In a home battery, cells stand in a row and are wired in series. This part joins one cell's pole to the next cell's.

- Datum: midway between the two poles, level with their flat tops.
- The aluminium poles are centred at ±26 mm along the row. Each is 18 mm along the row and 20 mm across it.
- An insulating plate lies 1.2 mm below the pole tops.
- A nickel voltage tap, 6 mm wide, lands on your top face 13 mm from the datum along the row. It comes in from one side and stops 6.5 mm short of the centre line. A few links also get a 4 mm wide thermistor at 13 mm the other way.
- Current is up to 71 A.
- The cells swell with age. Allow for 1 mm of change in pole spacing, without loading the poles.
- Room: 51 mm either way along the row, 15 mm to each side, 12 mm upward.

The housing is sealed and dry. We need 560,000 a year.

The link must carry 71 A and still give when the poles move by 1 mm. Soft aluminium 1350 (temper O) conducts well and can be laser welded to aluminium poles. At 560,000 a year it is pierced, notched, arched and parted in a progressive die.

The section is 24 x 1 mm, so the current density is 71 / 24 = 3.0 A/mm². The 47 mm of strip between the poles has 0.028 x 0.047 / 24 = 55 µΩ, and loses 0.3 W at 71 A.

A flat strip would have to stretch 1 mm over the 34 mm between the poles. That is 3%, so it would yield and pull on the welds. An upright-sided arch 8 mm high in the middle bends instead, at a lower force. It rises upward, because only 1.2 mm is free below. Its feet end 5 mm from the middle, which leaves the tap and thermistor a flat seat.

The strip is thin and the arch tall to spare the poles. Soft 1350 yields at 28 MPa, so the strip's plastic moment is 28 x 24 x 1² / 4 = 168 N·mm, and the arch gives way at 2 x 168 / 8 = 42 N. In strip 1.9 mm thick with an arch 3.2 mm high, the moment would be 28 x 24 x 1.9² / 4 = 607 N·mm, and the poles would take 2 x 607 / 3.2 = 380 N. The bends harden in the die, but the flats next to them stay soft and yield first. The link stands 9 mm tall in the 12 mm of room.

The tap and thermistor come in 1.9 mm above the pole tops, and the link's top face lies at 1 mm. Their designer is asked to bend both down by 0.9 mm to meet it.

At 76 mm long, the link reaches 3 mm past each pole, and it overlaps them by 2 mm at each side. A 3 mm hole over each pole's centre lets the welder find it. Both halves are alike, so the link fits either way round.

The part in OpenSCAD (millimetres):

```openscad
// Cell link. The holes let the welder find the poles.

$fn = 96;

CORNER_R = 2;  // corners of the link's outline
CELL = [50, 160, 115.5];
PAD_T = 2;
PITCH = CELL[0] + PAD_T;
BAR_T = 1;  // soft strip, 1350-O
CELL_LINK = [76, 24];
LINK_ARCH = 8;
LINK_CROWN = 7;  // between the middle lines of the arch's sides
SIGHT_D = 3;

length = CELL_LINK[0];
width = CELL_LINK[1];
eps = 0.01;

function arc(centre, r, from, to, steps = $fn / 4) =
    [for (i = [0:steps])
        let (a = from + (to - from) * i / steps)
        centre + r * [cos(a), sin(a)]];

function reverse(points) = [for (i = [len(points) - 1:-1:0]) points[i]];

// The section of a link from one x to another; its upright-sided arch gives as the cells swell.
module arched(start, middle, end) {
    low = BAR_T / 2;
    high = BAR_T / 2 + LINK_ARCH;
    crown = LINK_CROWN / 2;
    bend_r = BAR_T * 1.5;  // along the middle line, with inside radius BAR_T
    foot_x = crown + bend_r;
    crown_x = crown - bend_r;

    // One side of the strip, at a distance above the middle line.
    function side(up) = concat(
        [[start, low + up]],
        arc([middle - foot_x, low + bend_r], bend_r - up, -90, 0),
        arc([middle - crown_x, high - bend_r], bend_r + up, 180, 90),
        arc([middle + crown_x, high - bend_r], bend_r + up, 90, 0),
        arc([middle + foot_x, low + bend_r], bend_r - up, -180, -90),
        [[end, low + up]]
    );

    polygon(concat(side(-BAR_T / 2), reverse(side(BAR_T / 2))));
}

module outline() {
    difference() {
        offset(r = CORNER_R)
            square([length - 2 * CORNER_R, width - 2 * CORNER_R], center = true);
        for (x = [-PITCH / 2, PITCH / 2])
            translate([x, 0])
                circle(d = SIGHT_D);
    }
}

intersection() {
    rotate([90, 0, 0])
        linear_extrude(width + 2 * eps, center = true)
            arched(-length / 2 - eps, 0, length / 2 + eps);
    translate([0, 0, -eps])
        linear_extrude(BAR_T + LINK_ARCH + 2 * eps)
            outline();
}
```
